A cleaning robot's tanks stand on a floor above its battery. Design that floor. Positions are (x from the centre line to the robot's left, y rearwards) in mm.
- Carries a 115 N clean tank and a 105 N waste tank. Two lift actuators hang below, up to 300 N each, on M4 pairs at (0, −59 ± 12) and (−32, 223 ± 12).
- Rests on webs, M5 at (±131, 36) and (±131, 164), and on a rear plate, M5 at (±87, 234).
- Side plates, 376 apart inside: M5 at y −55, 25, 95, 155. Front plate, rear face at y −224: M5 at x ±80. These ten screws lie 14 mm below the top face. The side plates stand on their eight alone, and carry the robot's top plate and the arch with its screen.
- Clean tank's 30 mm feet at (±112, 2); their spacing varies with shrinkage.
- 25 mm hose seals at (−55, −112), (150, −124), (0, 211), (60, 211).
- Rails, M3: the waste tank's at (±92.8, 118 and 182), and those of a dust box, which stands here too, at (3 and 67, −152.8 and −94.2).
- Cable bundles rise at (±66, −189), through oval grommets for openings of 108 × 20 mm. The cover of their bay is screwed on from above, M3 at (±110, −167).
- Below hang a tube sensor, M3 at (−112, −55), and hose clips for 5 mm holes at (170, 60 and 128).
- A driver must reach screws below at (±80, 205) and (±117, 234).
- Each side door rests an 8 mm peg in the floor's side at y −110, 15 mm below the top face, and its magnet clings there at y −140.
- Damp air. 1,000 a year.

Nearly everything here is a hole in the right place, so I laser-cut the floor from 2 mm mild steel and bend it. At 1,000 a year that needs no tool.

A flat 2 mm sheet would sag between its supports. I turn 26 mm flanges down along both sides and across the front. They stiffen the edges, and they also give the side and front plates a face to bolt to. M5 clinch nuts pressed into the flanges take those screws, because they go in from outside, and a loose nut behind the flange is hard to hold.

One tank foot drops into a 31 mm round hole and locates the tank. The other gets a slot of 38 × 31 mm, which leaves the 30 mm foot 4 mm each way for shrinkage. The cable openings are slots of 108 × 20 mm. 7 mm holes let a screwdriver through to screws below.

Powder coat keeps off rust. The nuts' seats are masked.

CAD program (CadQuery, mm):

```python
"""Deck. z is the height above the ground; the top face lies at 222."""

import cadquery as cq

SIDES = (-1, 1)
SHEET = 2
BEND = 2
DECK_Z, DECK_TOP = 220, 222
SIDE_X = 188
SIDE_Y = (-70, 168)
WEB_X, WEB_Y = 143, (24, 176)
FRONT_Y = -224
FRONT_HALF = 142
REAR_Y, REAR_HALF = 243, 100
ROLLER_Y = (-94, -24)
HOOD_MID = sum(ROLLER_Y) / 2
BLADE_Y = (210, 236)
SQUEEGEE_Y = sum(BLADE_Y) / 2

DOOR_PEG, PEG_HOLE = (-110, 207), 8.8  # they carry a door's weight
REAR_FACE = REAR_Y + SHEET
FLAT = SHEET + BEND  # from a bend's outer face to where the flat begins
CLINCH_HOLE = {3: 4.2, 4: 5.4, 5: 6.4}
WEB_BOLTS = [(s * (WEB_X - 12), y) for s in SIDES for y in (WEB_Y[0] + 12, WEB_Y[1] - 12)]
BATTERY_Y = (10, 192)
STOP_BOLTS = [(s * 80, BATTERY_Y[1] + 13) for s in SIDES]
REAR_FEET, REAR_TABS = ([(s * x, REAR_FACE - 11) for s in SIDES] for x in (117, 87))
HARNESS_SLOTS, HARNESS_SLOT = [(s * 66, -189) for s in SIDES], (108, 20)
DUST_PORTS, WASTE_PORTS = [(-55, -112), (150, -124)], [(0, 211), (60, 211)]  # inlet, outlet
PORT_D = 25
WASTE_RUNNER_X, DUST_RUNNER_Y, RAIL_SIZE = 100, (-160, -87), (110, 12)
RAIL_OFF = RAIL_SIZE[1] / 2 + 1.2
RAIL_BOLTS = (-32, 32)
RAIL_SPOTS = [(s * (WASTE_RUNNER_X - RAIL_OFF), 150 + b) for s in SIDES for b in RAIL_BOLTS] + [
    (35 + b, y - s * RAIL_OFF) for s, y in zip(SIDES, DUST_RUNNER_Y) for b in RAIL_BOLTS
]
LIFT_SPOTS = [(0, HOOD_MID), (-32, SQUEEGEE_Y)]  # brush head, squeegee
CLEVIS_BOLT = 12
DECK_CLEVIS_BOLTS = [(x, y + s * CLEVIS_BOLT) for x, y in LIFT_SPOTS for s in SIDES]
DECK_SKIRT, FLANGE_BOLT_Z = 196, 208
SIDE_BOLTS = [(y, FLANGE_BOLT_Z) for y in (-55, 25, 95, 155)]
FRONT_BOLT_X = 80
BAY_BOLTS = [(s * 110, -167) for s in SIDES]
TANK_Y = (-73, 77)
TANK_FOOT_X = 112
TANK_MID = sum(TANK_Y) / 2
TUBE_SENSOR = (-TANK_FOOT_X, -55)
HOSE_X = 170
HOSE_CLIP_Y = (60, 128)
CLIP_HOLE = 5


def block(half, y0, y1, top):
    """A block of width 2 * half that stands on the skirt's lower edge."""
    return cq.Workplane("XY", origin=(0, y0, DECK_SKIRT)).box(
        2 * half, y1 - y0, top - DECK_SKIRT, centered=(True, False, False)
    )


edge, front, rear = SIDE_X - FLAT, FRONT_Y + FLAT, REAR_FACE - 1

half = [(FRONT_HALF, front), (edge, -172), (edge, 180), (150, 226), (REAR_HALF + 12, rear)]
plate = (
    cq.Workplane("XY", origin=(0, 0, DECK_Z))
    .polyline(half + [(-x, y) for x, y in reversed(half)])
    .close()
    .extrude(SHEET)
)
plate = plate.edges("|Z").filter(lambda e: abs(abs(e.Center().x) - 150) > 0.01).fillet(5)
plate = plate.edges("|Z").filter(lambda e: abs(abs(e.Center().x) - 150) < 0.01).fillet(30)

sides = (
    block(SIDE_X, -160, SIDE_Y[1], DECK_TOP)
    .edges("|Y and >Z")
    .fillet(BEND + SHEET)
    .cut(block(SIDE_X - SHEET, -160, SIDE_Y[1], DECK_Z).edges("|Y and >Z").fillet(BEND))
)
lip = (
    block(REAR_HALF, FRONT_Y, 0, DECK_TOP)
    .edges("|X and >Z and <Y")
    .fillet(BEND + SHEET)
    .cut(block(REAR_HALF, FRONT_Y + SHEET, 0, DECK_Z).edges("|X and >Z and <Y").fillet(BEND))
)

top = cq.Plane.XY(origin=(0, 0, DECK_TOP))
side = cq.Plane.YZ(origin=(SIDE_X, 0, 0))
face = cq.Plane.XZ(origin=(0, FRONT_Y, 0))

result = (
    plate.union(sides)
    .union(lip)
    .copyWorkplane(cq.Workplane(top))
    .pushPoints(DUST_PORTS + WASTE_PORTS)
    .hole(PORT_D)
    .copyWorkplane(cq.Workplane(top))
    .pushPoints([(TANK_FOOT_X, TANK_MID)])
    .hole(31)
    .copyWorkplane(cq.Workplane(top))
    .pushPoints([(-TANK_FOOT_X, TANK_MID)])
    .slot2D(38, 31)
    .cutBlind(-SHEET)  # takes up the tank's shrinkage
    .copyWorkplane(cq.Workplane(top))
    .pushPoints(STOP_BOLTS + REAR_FEET)
    .hole(7)  # ways in for the driver
    .copyWorkplane(cq.Workplane(top))
    .pushPoints([(HOSE_X, y) for y in HOSE_CLIP_Y])
    .hole(CLIP_HOLE)
    .copyWorkplane(cq.Workplane(top))
    .pushPoints(WEB_BOLTS + REAR_TABS)
    .hole(5.5)
    .copyWorkplane(cq.Workplane(top))
    .pushPoints(DECK_CLEVIS_BOLTS)
    .hole(4.5)
    .copyWorkplane(cq.Workplane(top))
    .pushPoints(BAY_BOLTS)
    .hole(CLINCH_HOLE[3])
    .copyWorkplane(cq.Workplane(top))
    .pushPoints(RAIL_SPOTS + [TUBE_SENSOR])
    .hole(3.4)
    .copyWorkplane(cq.Workplane(top))
    .pushPoints(HARNESS_SLOTS)
    .slot2D(*HARNESS_SLOT)
    .cutBlind(-SHEET)
    .copyWorkplane(cq.Workplane(side))
    .pushPoints([DOOR_PEG])
    .hole(PEG_HOLE)
    .copyWorkplane(cq.Workplane(side))
    .pushPoints(SIDE_BOLTS)
    .hole(CLINCH_HOLE[5])
    .copyWorkplane(cq.Workplane(face))
    .pushPoints([(s * FRONT_BOLT_X, FLANGE_BOLT_Z) for s in SIDES])
    .hole(CLINCH_HOLE[5], SHEET)
)
```
